Forty of these a year work in pairs to hold the front idler of a rubber track and slide fore and aft to tension it. The two stand 59.4 mm apart against the shoulders of the idler's axle, whose 12 mm ends are 2.5 mm long, and together they must slide by hand between fixed side plates 66 mm apart. Two blocks tie the pair, each by M6 screws 17 mm above and below the axle's height, at 118 and 187 mm behind it; the belt's inner face runs 66.6 mm from the axle's centre, the pair carries up to 2,000 N of belt load, pointing astern and 25° down, when the track drives in reverse, and silt gets everywhere.

The gap sets the thickness: (66 - 59.4)/2 = 3.3 mm a side. I use 3 mm sheet, so the pair has 0.6 mm of play and still slides if the sheet is 8% thick. Aluminium 5052-H32 resists water well; it is cut by laser, tumbled and anodised.

Each plate carries 1,000 N. On the axle's end this is 1,000 / (12 × 2.5) = 33 MPa, and across the plate at the axle hole 1,000 / (57.8 × 3) = 6 MPa. The load points 25° down, so 420 N of it also bends each plate over the 118 mm to the first screws. There the section modulus, less the two holes, is 2,120 mm³: 420 × 118 / 2,120 = 23 MPa, or 29 MPa with the thrust along the plate. The sheet yields at about 160 MPa or more, so strength is ample.

The plate is 224 × 70 mm with R8 corners. It reaches 24 mm ahead of the axle, well inside the belt, and 13 mm behind the last screws. The axle hole is 12.2 mm and the four screw holes 6.6 mm. The plate is flat and symmetrical, so the same part serves on either side of the idler.

The model, in CadQuery:

```python
"""Fork plate, in side view: x runs astern from the track's middle and y up from the ground, so the idler's axle is at (-692, 393)."""

import cadquery as cq

CLEAR = {2: 2.4, 3: 3.4, 4: 4.5, 5: 5.5, 6: 6.6, 8: 9, 10: 11}
SIDES = (-1, 1)
CORNER_Y, CORNER_Z = 692, 393  # the idler's axle is at (-CORNER_Y, CORNER_Z)
PLATE_T = 3
PLATE_CORNER = 8
FORK_H = 70
FORK_TAIL = -492
SLIDER_YS = (-574, -505)
BLOCK_SCREWS = 34
AXLE_PILOT = 12

SLIDER_SCREWS = [(y, CORNER_Z + k * BLOCK_SCREWS / 2) for y in SLIDER_YS for k in SIDES]

plate = (
    cq.Workplane("XY")
    .moveTo(-CORNER_Y - 24, CORNER_Z - FORK_H / 2)
    .rect(FORK_TAIL + CORNER_Y + 24, FORK_H, centered=False)
    .extrude(PLATE_T)
    .edges("|Z")
    .fillet(PLATE_CORNER)
    .faces(">Z")
    .workplane(origin=(0, 0, PLATE_T))
    .pushPoints([(-CORNER_Y, CORNER_Z)])
    .hole(AXLE_PILOT + 0.2)
    .faces(">Z")
    .workplane(origin=(0, 0, PLATE_T))
    .pushPoints(SLIDER_SCREWS)
    .hole(CLEAR[6])
)

result = plate
```
